The user steers and pushes a mower by this part, which folds forward for storage. Its datum is the folding pivot, 439 mm above the ground at the middle cut (25 mm lower to 37.5 mm higher at the others): there it meets two upright steel flats, outer faces 205 mm each side of the middle, on 9.5 mm shoulder screws, with a 5/16 in clamping screw 44 mm down the 38.5° slope. The grip should stand 900 to 1,000 mm high and takes a 200 N forward push; a 5 mm wire control bar springs into the inner sides 132 mm short of the grip, and 370 mm up from the pivot sit a 1/4 in rope guide on the right and a cable anchor on the left. Outdoor use, 200,000 a year.

One bent tube gives grip and both legs without a joint. I use 22 × 1.5 mm in S235, with legs 432 mm apart and 50 mm bends, over twice the diameter.

The grip lies 764 mm up the slope: 439 + 764 × sin 38.5° = 915 mm at the middle cut and 952 mm at the highest. At the lowest it is 890 mm, 10 mm short of the wish.

The push has 124 N across the legs. Where the round tube begins, 42 mm above the pivot, each leg sees 124 × 0.722 / 2 = 45 N m, or 97 MPa. Mild steel is enough.

Both ends are pressed flat, flush with the inner side, so they lie on the mating flats without brackets. The flats stand upright, about 34 mm high, which is their stiff way for pushing. Holes for pivot, clamp and guide run crosswise, near the tube's neutral line. The 5.5 mm bail holes pierce only the inner wall. Powder coating comes last.

The part in FreeCAD (millimetres):

```python
"""Upper handle, drawn lying flat, without its 38.5° slope. The origin is midway between the folding pivots; x runs down the legs and y to the left."""

import FreeCAD as App
import Part
from FreeCAD import Vector
from math import atan2, cos, pi, radians, sin

tube_d = 22
tube_wall = 1.5
upper_y = 216
grip_bend = 50
grip_at = -764
bail_at = -632
spare_at = -575
guide_at = -370
clamp_at = 44
flat_l = 75
flat_over = 15

width, shift = pi * (tube_d - tube_wall) / 2 + tube_wall, tube_d / 2 - tube_wall
half_flat = width / 2 - tube_wall


def slot(x, inset=0):
    """Outline of the pressed end at x, drawn in by inset."""
    r, s = tube_wall - inset, half_flat

    def at(y, z):
        return Vector(x, shift + y, z)

    return Part.Wire([
        Part.makeLine(at(r, -s), at(r, -r)),
        Part.makeLine(at(r, -r), at(r, s)),
        Part.Arc(at(r, s), at(0, s + r), at(-r, s)).toShape(),
        Part.makeLine(at(-r, s), at(-r, -s)),
        Part.Arc(at(-r, -s), at(0, -s - r), at(r, -s)).toShape(),
    ])


def ring(x, radius, inset=0):
    """Outline of the round tube at x, divided at the same angles as the slot."""
    a = atan2(tube_wall - inset, half_flat)
    angles = [a - pi / 2, radians(-45), pi / 2 - a, pi / 2 + a, 3 * pi / 2 - a, 3 * pi / 2 + a]

    def at(angle):
        return Vector(x, radius * cos(angle), radius * sin(angle))

    return Part.Wire([
        Part.Arc(at(a0), at((a0 + a1) / 2), at(a1)).toShape()
        for a0, a1 in zip(angles, angles[1:])
    ])


def flattened():
    """A tube's end pressed flush to +y, from x = 0 to where it is round again."""
    inset = tube_wall - 0.05
    outer = Part.makeLoft([slot(flat_l), ring(flat_run, tube_d / 2)], True)
    inner = Part.makeLoft(
        [slot(flat_l, inset), ring(flat_run, tube_d / 2 - tube_wall, inset)], True
    )
    flat = Part.Face(slot(0)).extrude(Vector(flat_l, 0, 0))
    return flat.fuse(outer).cut(inner).removeSplitter()


flat_run = flat_l + 1.2 * tube_d
upper_end = clamp_at + flat_over
upper_holes, bail_hole = [(0, 9.7), (clamp_at, 8.2), (guide_at, 6.8), (spare_at, 6.8)], 5.5

start = upper_end - flat_run
bend_x = grip_at + grip_bend
bend_y = upper_y - grip_bend
mid = grip_bend * cos(radians(45))
path = Part.Wire([
    Part.makeLine(Vector(start, -upper_y, 0), Vector(bend_x, -upper_y, 0)),
    Part.Arc(
        Vector(bend_x, -upper_y, 0),
        Vector(bend_x - mid, -bend_y - mid, 0),
        Vector(grip_at, -bend_y, 0),
    ).toShape(),
    Part.makeLine(Vector(grip_at, -bend_y, 0), Vector(grip_at, bend_y, 0)),
    Part.Arc(
        Vector(grip_at, bend_y, 0),
        Vector(bend_x - mid, bend_y + mid, 0),
        Vector(bend_x, upper_y, 0),
    ).toShape(),
    Part.makeLine(Vector(bend_x, upper_y, 0), Vector(start, upper_y, 0)),
])
outside, bore = [
    path.makePipeShell(
        [Part.Wire(Part.makeCircle(r, Vector(start, -upper_y, 0), Vector(1, 0, 0)))],
        True,
        False,
        1,
    )
    for r in (tube_d / 2, tube_d / 2 - tube_wall)
]
bow = outside.cut(bore)

end = flattened()
bow = bow.fuse(
    end.rotated(Vector(0, 0, 0), Vector(0, 0, 1), 180).translated(Vector(upper_end, upper_y, 0))
)
bow = bow.fuse(
    end.rotated(Vector(0, 0, 0), Vector(0, 1, 0), 180).translated(Vector(upper_end, -upper_y, 0))
)

reach = upper_y + tube_d
for x, d in upper_holes:
    bow = bow.cut(Part.makeCylinder(d / 2, 2 * reach, Vector(x, -reach, 0), Vector(0, 1, 0)))
bow = bow.cut(
    Part.makeCylinder(bail_hole / 2, 2 * upper_y, Vector(bail_at, -upper_y, 0), Vector(0, 1, 0))
)

result = bow
Part.show(result)
```
